- Closes the belt drive at the end of a clean-room slide. Suction inside the case draws air in through any gaps, so these should be small.
- It stands on a motor plate 255 x 90 mm and should match its outline.
- From the plate's centre, four posts at -119.5 and +73.5 along, ±18 across, each 42.8 high with an M4 thread in its end.
- Inside, pulleys and belt reach 27 mm above the plate, and up to 108 mm along and 25 mm across from centre.
- Loads: knocks and cleaning. Removed for belt service.
- 600 a year.

This is a lid that takes only knocks, so 1.2 mm sheet folded into a box does the job. Milling the same hollow from solid would turn nearly all of a 255 x 90 x 44 block into chips, and 600 a year hardly pays for a drawing die.

The depth follows from the posts: 42.8 plus the sheet makes 44 mm, so rim and posts take the load together. That leaves 15.8 mm over the belt drive.

The long walls are folded first and the end walls close over them, with a 0.2 mm gap at each corner. With suction inside, such a gap leaks inward and needs no weld. Small reliefs at the corners keep the bends from tearing.

5052 takes the 1.2 mm inside radius. The four holes are 4.5 mm, which absorbs folding error. Rim and corners are deburred before anodising, because hands hold them at service.

The part in CadQuery (millimetres):

```python
"""Belt cover. A folded box: its face lies on z = 0 and its walls stand up. The end walls close over the long ones."""

from math import sqrt
import cadquery as cq

AXIS_Z = 45.5
BODY_W = 170
SIDE_Y = BODY_W / 2
SHEET_T, BEND_R = 1.2, 1.2
CASE_H = 90
CASE_DEPTH = 44
CASE_Y0 = -170
POST_DZ = 18
POST_Y = (-162, 31)
CORNER_GAP, BEND_RELIEF = 0.2, 0.5
CLEARANCE = {3: 3.4, 4: 4.5, 5: 5.5, 6: 6.6}
BOTH = (-1, 1)
CASE_W, CASE_Y = SIDE_Y - CASE_Y0, (SIDE_Y + CASE_Y0) / 2
POSTS = [(y, AXIS_Z + a * POST_DZ) for y in POST_Y for a in BOTH]

bend = BEND_R + SHEET_T


def angle_section(plane, leg_u, leg_v):
    """A sheet bent square: the outside corner is the origin and the legs run along +u and +v."""
    inner, outer = bend - BEND_R / sqrt(2), bend - bend / sqrt(2)
    return (
        cq.Workplane(plane)
        .moveTo(bend, 0)
        .lineTo(leg_u, 0)
        .lineTo(leg_u, SHEET_T)
        .lineTo(bend, SHEET_T)
        .threePointArc((inner, inner), (SHEET_T, bend))
        .lineTo(SHEET_T, leg_v)
        .lineTo(0, leg_v)
        .lineTo(0, bend)
        .threePointArc((outer, outer), (bend, 0))
        .close()
    )


cover = cq.Workplane("XY").box(CASE_W - 2 * bend, CASE_H - 2 * bend, SHEET_T, centered=(True, True, False))
for a in BOTH:
    long_wall = cq.Plane(origin=(0, a * CASE_H / 2, 0), xDir=(0, -a, 0), normal=(-a, 0, 0))
    end_wall = cq.Plane(origin=(a * CASE_W / 2, 0, 0), xDir=(-a, 0, 0), normal=(0, a, 0))
    for plane, bend_l, wall_l in (
        (long_wall, CASE_W - 2 * bend, CASE_W - 2 * (SHEET_T + CORNER_GAP)),
        (end_wall, CASE_H - 2 * bend, CASE_H),
    ):
        wall = (
            cq.Workplane(plane)
            .center(0, bend + BEND_RELIEF)
            .box(SHEET_T, CASE_DEPTH - bend - BEND_RELIEF, wall_l, centered=(False, False, True))
        )
        cover = cover.union(angle_section(plane, 2 * bend, 2 * bend).extrude(bend_l / 2, both=True)).union(wall)

post_holes = (
    cq.Workplane("XY")
    .pushPoints([(y - CASE_Y, z - AXIS_Z) for y, z in POSTS])
    .circle(CLEARANCE[4] / 2)
    .extrude(SHEET_T)
)

result = cover.cut(post_holes)
```
